The power electrics of a patrol robot, about 1.5 kg, should come out through the bow as one unit. Design what carries them.

Distances run back from the bow wall's inner face, and sideways from the middle. The shelf below has rims at ±182, a cable notch within ±100 back to 32, two headed studs (4 mm neck, 8 mm head that starts 2.1 above the shelf) at ±72, 221 back, and M4 nuts at ±168, 24 back. From 157 back, cables along the rims reach in to ±160. A battery bracket within ±85 starts at 268. The bow opening is 372 wide, from 41 to 131 above the shelf.

Units, by their M4 screws:
- contactors: ±36, at 185 and 239
- converters: ±141, at 24 and 112
- chopper and standby battery: ±115, at 169 and 257
- board, on M3 standoffs: 0 and ±94, at 43 and 131

The shelf has pockets for nuts below, with room to slide 10 forward, and two windows, 130 wide and 150 long, centred at ±85, 127 back. Only the front can be reached with tools. 40 a year.

Only the front can be reached, so the rear must hold itself. Two keyhole slots hook under the studs: 4.5 wide, opening into 10 mm squares 10 further back. Two screws at the front corners stop the tray from sliding. Take them out, pull 10 forward, lift, and it comes free.

It is a flat 2 mm sheet of 5052, laser-cut and never folded. The shelf supports it round the two windows, and 2 mm is stiff enough to span these: even all 15 N in the middle of 150 mm would bend a strip 100 wide by only 0.2. Aluminium also spreads the converters' heat. Clinch nuts and standoffs are pressed in, so every unit is fitted on the bench.

The outline follows its surroundings. In front it is 356 wide, which leaves 8 at each side of the opening. From 137 back it narrows to 296, so that it lifts past the cables on the rims. The middle of its front edge stands back to 35 and leaves the cable notch open. At the rear, two wings reach 265 to carry the last screws; between them the edge stays at 249, clear of the battery bracket.

The part in build123d (millimetres):

```python
"""Power tray. Carries the power electrics. Unplugged and with two screws out, it slides off its studs and lifts out through the bow.
The bow wall's inner face is at y = -407, and z = 0 is the tray's top."""

from build123d import *

def grid(xs, ys):
    return [(x, y) for y in ys for x in xs]


def pair(half, middle=0):
    return middle - half, middle + half


RIGHT = -1
SKIN = 2
CLEAR = {2.5: 2.9, 3: 3.4, 4: 4.5, 5: 5.5, 6: 6.6, 10: 11}
CLINCH_HOLE = {4: 5.4, 5: 6.4, 6: 8.7}
STANDOFF_HOLE = 4.2
POWER_BOARD_AT = (0, -320)
POWER_BOARD_HOLES = grid((-94, 0, 94), pair(44))
CONTACTORS, CONTACTOR_SCREWS = grid(pair(36), [-195]), grid([0], pair(27))
CONVERTERS, CONVERTER_SCREWS = grid(pair(141), [-339]), grid([0], pair(44))
MODULES = {"Brake chopper": (115, -194), "Standby battery": (-115, -194)}
POWER_TRAY_PLAN = [(100, -372), (100, -390), (178, -390), (178, -300), (148, -270), (148, -142), (90, -142), (90, -158)]
POWER_TRAY_SCREWS = grid(pair(168), [-383])
POWER_TRAY_STUDS = grid(pair(72), [-186])
RACK_SLIDE = 10
CUT = Mode.SUBTRACT


def boss(d, start, end, spots=((0, 0),), plane=Plane.XY, mode=Mode.ADD):
    with BuildSketch(plane.offset(start)) as rounds:
        with Locations(*spots):
            Circle(d / 2)
    extrude(rounds.sketch, end - start, mode=mode)


def holes(d, start, end, spots=((0, 0),), plane=Plane.XY):
    boss(d, start, end, spots, plane, CUT)


def pad(size, corner, start, end, spots=((0, 0),), plane=Plane.XY, mode=Mode.ADD):
    """Rounded rectangles; a corner of half the shorter side gives a slot."""
    with BuildSketch(plane.offset(start)) as pads:
        with Locations(*spots):
            if corner >= min(size) / 2:
                SlotOverall(max(size), min(size), rotation=90 * (size[1] > size[0]))
            elif corner:
                RectangleRounded(*size, corner)
            else:
                Rectangle(*size)
    extrude(pads.sketch, end - start, mode=mode)


def window(size, corner, start, end, spots=((0, 0),), plane=Plane.XY):
    pad(size, corner, start, end, spots, plane, CUT)


def prism(corners, start, end, plane=Plane.XY, corner=0, mode=Mode.ADD):
    with BuildSketch(plane.offset(start)) as outline:
        Polygon(*corners, align=None)
        if corner:
            fillet(outline.vertices(), corner)
    extrude(outline.sketch, end - start, dir=plane.z_dir, mode=mode)


def shifted(spots, *middles):
    return [(x + dx, y + dy) for dx, dy in middles for x, y in spots]


def handed(corners, side):
    return [(side * x, *rest) for x, *rest in corners]


def both_sides(corners):
    return corners + handed(corners, RIGHT)[::-1]


POWER_TRAY_NUTS = shifted(CONTACTOR_SCREWS, *CONTACTORS) + shifted(CONVERTER_SCREWS, *CONVERTERS, *MODULES.values())

with BuildPart() as tray:
    prism(both_sides(POWER_TRAY_PLAN), -SKIN, 0, corner=3)
    holes(CLINCH_HOLE[4], -SKIN, 0, POWER_TRAY_NUTS)
    holes(STANDOFF_HOLE, -SKIN, 0, shifted(POWER_BOARD_HOLES, POWER_BOARD_AT))
    holes(CLEAR[4], -SKIN, 0, POWER_TRAY_SCREWS)
    window((CLEAR[4], CLEAR[4] + RACK_SLIDE), CLEAR[4], -SKIN, 0, shifted(POWER_TRAY_STUDS, (0, RACK_SLIDE / 2)))
    window((10, 10), 3, -SKIN, 0, shifted(POWER_TRAY_STUDS, (0, RACK_SLIDE)))

result = tray.part
```
